- Covers a door latch on the outside of a drone's cargo box, to keep rain, dirt and fingers off it.
- Datum: the latch's upright pivot, 31 mm from the wall, at the hook's underside. x runs along the wall, y away from it, z up.
- The wall's lower edge is at z −29.2.
- The hook sweeps a 43.5 mm radius toward −x when it opens, and its heel swings out to y 24. Its pivot screw reaches z 10.5.
- Bracket: x −40 to 28, back face at y 12, with M3 threads there at (−34, −6) and (14, −6) in x and z.
- The servo hangs down to z −49.5.
- A loading sill overhead has its underside at z 16.3.
- A 4 mm lead arrives along the wall from +x, at z −32.
- Water must run out. Light knocks only. 60 a year.

This is a light cover round an awkward shape, with deep screw wells and a cable notch. At 60 a year no mould pays, so it is printed in PA12 powder and dyed black. Powder printing needs no supports inside the wells.

The walls are 2 mm. Outside, the hood is 79 mm wide and 63.5 mm tall. Its roof ends at z 13.5, which leaves 1 mm over the pivot screw and 2.8 mm under the sill. On the opening side, the inner face stands 2.5 mm beyond the hook's sweep.

It is open toward the wall, which closes that side with a 0.5 mm gap down to z −29.2; the lowest 20.8 mm stay open under the box. It is also open at the foot, so water drains and the servo can be reached. The foot ends at z −50, just below the servo.

The hood has to keep fingers off the latch. Between the bracket and the back wall, a 14 mm gap leads up from the foot to the hook, and a finger is about 12 mm thick. As the latch opens, the hook's heel comes within 2 mm of that wall and can crush it. So a 2 mm shelf closes the gap across the hood's full inner width at z −14 to −12, from the back wall in to y 13, with two 6 mm drain holes. That leaves 1 mm to the bracket, and the servo's screws can still be reached.

The shelf alone is not enough. On the wall side, a 13 mm gap between the bracket's rib (y −23) and the servo (y −10) leads up to the servo's horn. As the latch shuts, the horn comes within 3 mm of the rib and can crush a fingertip. The hood cannot close this gap, because it slides on past the servo. So the bracket's designer is asked for a 10 × 10 × 1 mm aluminium angle, 68 mm long, bonded along the back of the rib before the servo goes in, its lower leg at z −21.5 and reaching out to y −13. That leaves 3 mm to the servo and 2 mm under the horn. The horn reaches over this leg when the latch is shut and over the shelf when it is open, so the servo goes in and comes out with the latch half open. Until the bracket has its angle, fingers are not kept off the horn.

Two 10 mm tubes run in from the back to the bracket. The M3 heads sit deep inside them on 3 mm seats. A notch beside the wall lets the lead in.

The model, in OpenSCAD:

```openscad
// Latch hood. Covers the nose latch, under the sill; it is open to the wall and at its foot.

$fn = 96;
eps = 0.01;

CLEAR_3 = 3.4;
LATCH_LEAD_D = 4;
GUARD_GAP = 0.5;
TONGUE_OUT = 31;
NOSE_BRACKET_BACK = 12;
HOOD_SCREWS = [[-34, -6], [14, -6]];  // x, z
HOOD_X = [-48, 31];
HOOD_BACK = 28;
HOOD_Z = [-50, 13.5];
HOOD_WALL = 2;
HOOD_SEAT = 3;
HOOD_LEAD_Z = -32;
HOOD_SHELF_Y = 13;  // the shelf keeps fingers off the hook
HOOD_SHELF_Z = [-14, -12];
HOOD_DRAIN_X = [-21, 4];
HOOD_DRAIN_D = 6;
HOOD_R = 5;
TIE_RISE = 4;

left = HOOD_X[0];
right = HOOD_X[1];
foot = HOOD_Z[0];
roof = HOOD_Z[1];
t = HOOD_WALL;
wall = GUARD_GAP - TONGUE_OUT;

// A box between the given limits.
module block(xs, ys, zs) {
    translate([xs[0], ys[0], zs[0]])
        cube([xs[1] - xs[0], ys[1] - ys[0], zs[1] - zs[0]]);
}

// The hood's side outline, sunk below its back and roof, run on past its open sides by over.
module side(sunk, over = 0) {
    r = HOOD_R - sunk;
    polygon([
        [wall - over, foot - over],
        [HOOD_BACK - sunk, foot - over],
        for (i = [0 : 24])
            [HOOD_BACK - HOOD_R + r * cos(i * 90 / 24), roof - HOOD_R + r * sin(i * 90 / 24)],
        [wall - over, roof - sunk]
    ]);
}

module shell() {
    difference() {
        translate([left, 0, 0])
            rotate([90, 0, 90])
                linear_extrude(right - left) side(0);
        translate([left + t, 0, 0])
            rotate([90, 0, 90])
                linear_extrude(right - left - 2 * t) side(t, eps);
    }
}

// A cylinder on each screw's axis, between two depths.
module at_screws(d, from, to) {
    for (p = HOOD_SCREWS)
        translate([p[0], from, p[1]])
            rotate([-90, 0, 0])
                cylinder(d = d, h = to - from);
}

difference() {
    union() {
        shell();
        // the shelf, rooted in three walls
        block([left + t / 2, right - t / 2], [HOOD_SHELF_Y, HOOD_BACK - t / 2], HOOD_SHELF_Z);
        // screw posts, rooted in the back
        at_screws(10, NOSE_BRACKET_BACK, HOOD_BACK - t / 2);
    }

    // drains in the shelf
    for (x = HOOD_DRAIN_X)
        translate([x, (HOOD_SHELF_Y + HOOD_BACK - t) / 2, HOOD_SHELF_Z[0] - eps])
            cylinder(d = HOOD_DRAIN_D, h = HOOD_SHELF_Z[1] - HOOD_SHELF_Z[0] + 2 * eps);

    // screw heads go in from the back, down to their seats
    at_screws(6.6, NOSE_BRACKET_BACK + HOOD_SEAT, HOOD_BACK + eps);
    at_screws(CLEAR_3 + 0.2, NOSE_BRACKET_BACK - eps, NOSE_BRACKET_BACK + HOOD_SEAT + eps);

    // notch for the latch lead
    block([right - t - eps, right + eps],
          [wall - eps, wall + TIE_RISE + LATCH_LEAD_D],
          [HOOD_LEAD_Z - (LATCH_LEAD_D + 2) / 2, HOOD_LEAD_Z + (LATCH_LEAD_D + 2) / 2]);
}
```
